A mowing robot charges through two flat plates on its nose, which slide under two spring contacts in the dock. Design that spring. Datum: the screw's axis on top of its boss; x points toward the arriving plate, z up.

- Boss 9.5 mm across, with a 2.9 mm screw.
- The spring leaves the housing through an opening from x = 7 to 25, 16 mm wide.
- The docked plate's upper face lies at z = −15, from x = 43 to 63. Screw heads on it leave 20.4 mm of flat width. Behind it a wall rises at x = 66.
- The plate arrives level, moving toward the screw, and yields by about 1.7 mm under load.
- 3 A, with about 3 N of contact force, and some wiping at each docking.
- Damp outdoor air under a cover.
- 40,000 a year.

Steady force after thousands of dockings, 3 A and damp air point to phosphor bronze, nickel-plated. At 40,000 a year a progressive die pierces, bends and cuts off each leaf.

The strip is 12 mm wide, which leaves 2 mm to each side in the opening, and 0.6 mm thick. From the screw it runs flat, then 20 degrees down to a rounded toe at x = 50, inside the plate's length. Beyond the toe an 18 mm tip turns up at 50 degrees, so that the plate's edge slides under it. Its end, at x = 64.5, stays at least 1.5 mm short of the wall behind the plate.

The shape is the loaded one. Free, the toe hangs 8.5 mm lower, with the tip still 3 mm above the plate. Held at the edge of the screw head, the leaf has a lever of 47 mm on 50 mm of strip: 3 x 110,000 N/mm² x 0.216 mm⁴ / (47² x 50 mm³) is about 0.64 N/mm. The plate yields 1.7 mm at 3 N, or 0.57 mm/N, and more at a higher force: 8.5 mm / (1/0.64 + 0.57) mm/N is about 4 N, a third more than the 3 N asked. Before the leaf is made, its first bend must be set flatter, so that the free toe hangs only 6.4 mm lower: less the plate's 1.7 mm, 4.7 mm then gives about 3 N, to be measured. At the edge of the screw head that bends the leaf with 3 N x 47 mm on 0.72 mm³, about 200 MPa, which hard bronze springs back from.

CAD program (build123d, mm):

```python
"""Dock contact. It points along +x from its screw, and is drawn as it lies on the mower's contact, with its toe 0.3 mm into that.
To press with 3 N at about 0.64 N/mm, its toe must hang 6.4 mm lower when free, of which the mower's contact gives 1.7 mm. It wipes as the mower drives in."""

import math
from build123d import *

SMALL_CLEAR = 3.2
CONTACT_Z = 160
CONTACT_SIZE = (20, 44, 1)
LEAF_Z = 176
LEAF_W = 12
LEAF_T = 0.6
LEAF_BEND = (20, 70, 3)


def tan(degrees):
    return math.tan(math.radians(degrees))


def pins(places, d, tip, root, draft=0.6):
    """Upright bosses or core pins, d across at the tip and wider toward the root."""
    length = abs(tip - root)
    planes = [Plane((x, y, tip), x_dir=(1, 0, 0), z_dir=(0, 0, root - tip)) for x, y in places]
    return [Solid.make_cone(d / 2, d / 2 + length * tan(draft), length, at) if draft else Solid.make_cylinder(d / 2, length, at) for at in planes]


def holes(places, d, z0, z1):
    return pins(places, d, z0, z1, 0)


def bent_strip(start, heading, runs, t, width):
    """Sheet of thickness t whose underside starts at (x, z) and runs in straights (length) and bends (angle, inner radius)."""
    at, under, over = Vector(*start), [], []
    way = lambda a: Vector(math.cos(math.radians(a)), math.sin(math.radians(a)))
    for run in runs:
        if isinstance(run, tuple):
            angle, r = run[0], run[1] + t if run[0] > 0 else -run[1]
            centre = at + way(heading + 90) * r
            for side, lift in ((under, 0), (over, t)):
                side.append(Edge.make_three_point_arc(*(centre - way(heading + 90 + angle * f) * (r - lift) for f in (0, 0.5, 1))))
            heading += angle
        else:
            for side, lift in ((under, 0), (over, t)):
                side.append(Edge.make_line(at + way(heading + 90) * lift, at + way(heading + 90) * lift + way(heading) * run))
        at = under[-1] @ 1
    ends = [Edge.make_line(under[0] @ 0, over[0] @ 0), Edge.make_line(under[-1] @ 1, over[-1] @ 1)]
    return Solid.extrude(Plane.XZ.offset(-width / 2) * Face(Wire([*under, *over, *ends])), (0, -width, 0))


CENTRE = [(0, 0)]
LEAF_ROOT, LEAF_FLAT, LEAF_TIP = 7, 14, 18
LEAF_ARM = (LEAF_Z - CONTACT_Z - CONTACT_SIZE[2] + 0.3 - (2 * LEAF_BEND[2] + LEAF_T) * (1 - math.cos(math.radians(LEAF_BEND[0])))) / math.sin(math.radians(LEAF_BEND[0]))
LEAF_RUNS = [LEAF_FLAT, (-LEAF_BEND[0], LEAF_BEND[2]), LEAF_ARM, (LEAF_BEND[1], LEAF_BEND[2]), LEAF_TIP]

with BuildPart() as leaf:
    add(bent_strip((-LEAF_ROOT, 0), 0, LEAF_RUNS, LEAF_T, LEAF_W))
    add(holes(CENTRE, SMALL_CLEAR, -1, 1), mode=Mode.SUBTRACT)

result = leaf.part
```
